Between the cheeks of a robot's wrist fork, 204 mm apart, swings the body that holds the last motor and reducer. The datum is the crossing of its tilt axis with the tool axis. The reducer's flange seats 135 mm forward, with a 158 mm pilot and sixteen M8 screws at a radius of 87 mm. The motor, 100 mm square, seats from behind at 80 mm forward, with an 80 mm pilot and four M6 screws on a 115 mm circle. To the right, at 84 mm, a gear wheel drives the body by a 100 mm pilot, ten M12 screws at a radius of 36 mm and five 8 mm pins at 42 mm, with up to 2,900 N m. To the left, at 84 mm, sits a trunnion with an 80 mm pilot, six M6 screws at 32 mm and a 48 mm cable bore. At either end of travel a damper meets the body 120 mm forward, 44 mm right and 96 mm off centre, with 82 J. The reducer runs in oil. A calibration gauge finds the zero of the last two axes by two 6 mm H7 holes in the rim round the reducer: one on the left, 128 mm forward and 17 mm up, facing a hole in the cheek, and one 126 mm forward, 56° up from the left, in line with a hole in the tool's disc. 1,500 a year.

Two crossing axes and four seats in a small space call for one stiff casting. I choose ductile iron, turned on the reducer's seat and milled on the motor's seat and both hubs.

The body is a barrel round the motor, with an outside radius of 82 mm and walls of 12 mm over most of its length. It widens to 96 mm at the reducer, which leaves 6 mm to each cheek. A wall at the motor's seat, whose bore the motor's pilot closes, parts the motor from the reducer's oil. Two G1/4 plugs, opposite each other, fill and drain it.

Behind the wheel's seat the iron is 27 mm thick. The M12 threads are 18 mm deep and stay blind, so nothing passes along them into the motor's room. If the screws slipped, the five pins would share 2,900 N m at 42 mm, or 13.8 kN each.

Flat lands 56 mm wide meet the dampers over their full width.

CAD program (CadQuery, mm):

```python
"""Tilt housing."""

import cadquery as cq

LEAD_IN = 0.8
DRIVE_PIN_D, DRIVE_PIN_LENGTH = 8, 24  # ISO 8752
MARK_D, MARK_DEPTH = 6, 9  # H7, for the calibration gauge
PITCH = {6: 1, 8: 1.25, 12: 1.75}
G_QUARTER = 13.15  # ISO 228 pipe threads
TILT_HUB = 100
TILT_SIDE, TILT_FACE, MOTOR_6_SEAT, HUB_SEAT = 88, 135, 80, 4
TILT_R, TILT_STOP_X, TILT_STOP_Y, TILT_STOP_WIDTH = 96, 120, -44, 56  # where the tilt housing meets its dampers
TILT_PAD = 57  # keeps the threads for the wheel blind
MOTOR_PILOT, MOTOR_CIRCLE = 80, 115
REDUCER_BODY, REDUCER_BACK = 158, 35
MARK_5, MARK_6 = (128, 17), 56
OIL_PLUG_X, OIL_PLUG_Z = 106, 98


def tap(d, depth):
    """Core diameter, thread diameter, thread depth and core depth of a tapped hole."""
    return round(d - PITCH[d] + 0.01, 1), d, depth, depth + 2 * PITCH[d]


def tilt_housing_casting():
    corners = [(-62, 0), (-62, 78), (-30, 82), (72, 82), (98, TILT_R), (TILT_FACE, TILT_R), (TILT_FACE, 0)]
    profile = cq.Sketch().polygon(corners + corners[:1])
    for corner, radius in zip(corners[1:5], (4, 40, 15, 10)):
        profile = profile.reset().vertices(cq.selectors.NearestToPointSelector((*corner, 0))).fillet(radius)
    shell = cq.Workplane("XY").placeSketch(profile.reset()).revolve(360, (0, 0), (1, 0))

    stop = (  # meets the dampers
        cq.Workplane("XY")
        .box(TILT_FACE - 2 - (TILT_STOP_X - 17), TILT_STOP_WIDTH, 2 * TILT_R)
        .edges("|Y").fillet(2)
        .translate(((TILT_STOP_X - 17 + TILT_FACE - 2) / 2, TILT_STOP_Y, 0))
    )
    hubs = cq.Workplane("XZ").circle(58).extrude(TILT_SIDE, both=True)
    cavity = (
        cq.Workplane("XY")
        .polyline([(-62, 0), (-62, 70), (MOTOR_6_SEAT + 2, 69), (MOTOR_6_SEAT + 2, 0)]).close()
        .revolve(360, (0, 0), (1, 0))
        .faces(">X").edges().fillet(2)
    )
    motor_pad = cq.Workplane("YZ", origin=(MOTOR_6_SEAT, 0, 0)).circle(65).extrude(4)
    wheel_pad = cq.Workplane("XZ", origin=(0, -TILT_PAD, 0)).circle(51).extrude(76 - TILT_PAD)
    plug_boss = (
        cq.Workplane("XZ", origin=(OIL_PLUG_X, 0, OIL_PLUG_Z))
        .polyline([(0, 0), (11, 0), (13, -10), (0, -10)]).close()
        .revolve(360, (0, 0), (0, 1))
        .faces(">Z").edges().fillet(1)
    )
    return (
        shell.union(stop).union(hubs).cut(cavity)
        .union(motor_pad).union(wheel_pad)
        .union(plug_boss).union(plug_boss.mirror("XY"))
    )


part = tilt_housing_casting()

# seats of the reducer and the disc motor
pilot_r, body_r = MOTOR_PILOT / 2, REDUCER_BODY / 2
reducer_floor = TILT_FACE - REDUCER_BACK - 2
part = part.cut(
    cq.Workplane("XY")
    .polyline([
        (MOTOR_6_SEAT, 0), (MOTOR_6_SEAT, pilot_r + LEAD_IN), (MOTOR_6_SEAT + LEAD_IN, pilot_r),
        (reducer_floor, pilot_r), (reducer_floor, body_r),
        (TILT_FACE - LEAD_IN, body_r), (TILT_FACE, body_r + LEAD_IN), (TILT_FACE, 0),
    ]).close()
    .revolve(360, (0, 0), (1, 0))
)

# seats of the output wheel and the trunnion
hub_floor = TILT_SIDE - HUB_SEAT
part = part.cut(
    cq.Workplane("XY")
    .polyline([
        (0, -hub_floor), (TILT_HUB / 2, -hub_floor), (TILT_HUB / 2, -TILT_SIDE + LEAD_IN),
        (TILT_HUB / 2 + LEAD_IN, -TILT_SIDE), (0, -TILT_SIDE),
    ]).close()
    .revolve(360, (0, 0), (0, 1))
).cut(
    cq.Workplane("XY")
    .polyline([
        (0, hub_floor - 22), (24, hub_floor - 22), (24, hub_floor - LEAD_IN), (24 + LEAD_IN, hub_floor),
        (40, hub_floor), (40, TILT_SIDE - LEAD_IN), (40 + LEAD_IN, TILT_SIDE), (0, TILT_SIDE),
    ]).close()
    .revolve(360, (0, 0), (0, 1))
)

# threads for the motor, the reducer, the wheel and the trunnion, and the holes for the drive pins
part = (
    part
    .copyWorkplane(cq.Workplane("ZY", origin=(MOTOR_6_SEAT, 0, 0)))
    .polarArray(MOTOR_CIRCLE / 2, 45, 360, 4).cboreHole(*tap(6, 11))
    .copyWorkplane(cq.Workplane("YZ", origin=(TILT_FACE, 0, 0)))
    .polarArray(87, 0, 360, 16).cboreHole(*tap(8, 15))
    .copyWorkplane(cq.Workplane("XZ", origin=(0, -hub_floor, 0)))
    .polarArray(36, 0, 360, 10).cboreHole(*tap(12, 18))
    .copyWorkplane(cq.Workplane("ZX", origin=(0, hub_floor, 0)))
    .polarArray(32, 0, 360, 6).cboreHole(*tap(6, 11))
    .copyWorkplane(cq.Workplane("XZ", origin=(0, -hub_floor, 0)))
    .polarArray(42, 18, 360, 5).hole(DRIVE_PIN_D, DRIVE_PIN_LENGTH / 2 + 1)
)

# oil plugs
part = (
    part
    .copyWorkplane(cq.Workplane("XY", origin=(OIL_PLUG_X, 0, OIL_PLUG_Z))).hole(G_QUARTER, 23)
    .copyWorkplane(cq.Workplane("YX", origin=(OIL_PLUG_X, 0, -OIL_PLUG_Z))).hole(G_QUARTER, 23)
)

# calibration marks
mark_floor = TILT_R - MARK_DEPTH
mark_5 = (
    cq.Workplane("ZX", origin=(MARK_5[0], mark_floor, MARK_5[1]))
    .circle(MARK_D / 2).extrude(MARK_DEPTH + 1)
)
mark_6 = (
    cq.Workplane("ZX", origin=(TILT_FACE - 9, mark_floor, 0))
    .circle(MARK_D / 2).extrude(MARK_DEPTH + 1)
    .rotate((0, 0, 0), (1, 0, 0), MARK_6)
)

result = part.cut(mark_5).cut(mark_6)
```
